Eight of these hold the two end caps on an air cylinder's barrel. The customer's mounting feet or flange screw into them from outside.

Measured from the seat under the head:

- The cap's hole is 7.5 mm in diameter and 15 mm deep.
- Beyond it the barrel is tapped M6 x 1, 18 mm deep.
- The mounting face is 8 mm above the seat, and the head must stay below it. There is room for a 12 mm head.
- A female M5 thread, open to the outside, must give the mounting screw at least 8 mm of thread.
- Tightened from outside to 5 Nm. Pressure adds 314 N in service, about 800 N at a braking peak and 942 N in a proof test.
- Indoor machines, -20 to +80 °C.

We need 160,000 a year.

At 160,000 a year this is a cold-headed part: 23MnB4, with a rolled thread, hardened to class 8.8 and zinc plated.

The hex socket, 6.1 mm across flats and 4 mm deep, uses up the top of the head. The M5 thread therefore starts below it and runs to 13 mm deep, which gives 9 mm of thread but takes it into the shank. An M6 shank would leave only half a millimetre of wall, so the shank is 7 mm for its first 10 mm, which the cap's hole allows. The drilling ends inside that thick part.

The weakest section is the ring round the M5: π/4 × (7² − 5²) = 18.8 mm². Tightening gives about 5 / (0.2 × 0.006) = 4.2 kN, or 220 MPa there, against a yield of 640 MPa.

A taper leads down to the M6 thread, which engages the barrel for 15 mm. The head is 11 mm across and 7.5 mm high, so it stays 0.5 mm below the mounting face.

The part in CadQuery (millimetres):

```python
"""Cap bolt."""

from math import cos, radians, tan
import cadquery as cq

DRILL_POINT = 118
SMALL_EDGE = 0.2
HEAD_D, HEAD_H, HEAD_R, BOLT_KEY, BOLT_KEY_L, BOLT_CSK = 11, 7.5, 0.6, 6.1, 4, 7.2
SHANK_D, SHANK_L, SHANK_CONE, BOLT_M, BOLT_L, BOLT_THREAD_L, BOLT_BLANK = 7, 10, 2.5, 6, 30, 16, 5.35
MOUNT_M, MOUNT_L, MOUNT_DRILL, MOUNT_DRILL_L = 5, 13, 4.2, 15  # M5 for feet, flange or pivot


def point(d):
    """Height of a drill's point."""
    return d / 2 / tan(radians(DRILL_POINT / 2))


def section(*corners):
    """Half section for a revolve about z, from (diameter, z) corners."""
    return cq.Workplane("XZ").polyline([(d / 2, z) for d, z in corners]).close()


def drilled(d, depth):
    """A drilled hole under z = 0, with its point."""
    return section((0, 0), (d, 0), (d, -depth), (0, -depth - point(d))).revolve(360, (0, 0), (0, 1))


bolt = section(
    (0, HEAD_H), (HEAD_D, HEAD_H), (HEAD_D, 0), (SHANK_D, 0), (SHANK_D, -SHANK_L), (BOLT_BLANK, -SHANK_L - SHANK_CONE),
    (BOLT_BLANK, BOLT_THREAD_L - BOLT_L), (BOLT_M, BOLT_THREAD_L - BOLT_L), (BOLT_M, -BOLT_L), (0, -BOLT_L),
).revolve(360, (0, 0), (0, 1))
bolt = bolt.faces(">Z").edges().fillet(HEAD_R)
# both round edges of the head's underside, centred on the origin
bolt = bolt.edges(cq.selectors.BoxSelector((-1, -1, -1), (1, 1, 1))).fillet(SMALL_EDGE)
bolt = bolt.faces("<Z").edges().chamfer(HEAD_R)

top = cq.Workplane("XY", origin=(0, 0, HEAD_H))
bolt = bolt.copyWorkplane(top).polygon(6, BOLT_KEY / cos(radians(30))).cutBlind(-BOLT_KEY_L)
bolt = bolt.copyWorkplane(top).cskHole(MOUNT_M, BOLT_CSK, 90, MOUNT_L)
bolt = bolt.cut(drilled(MOUNT_DRILL, MOUNT_DRILL_L).translate((0, 0, HEAD_H)))

result = bolt
```
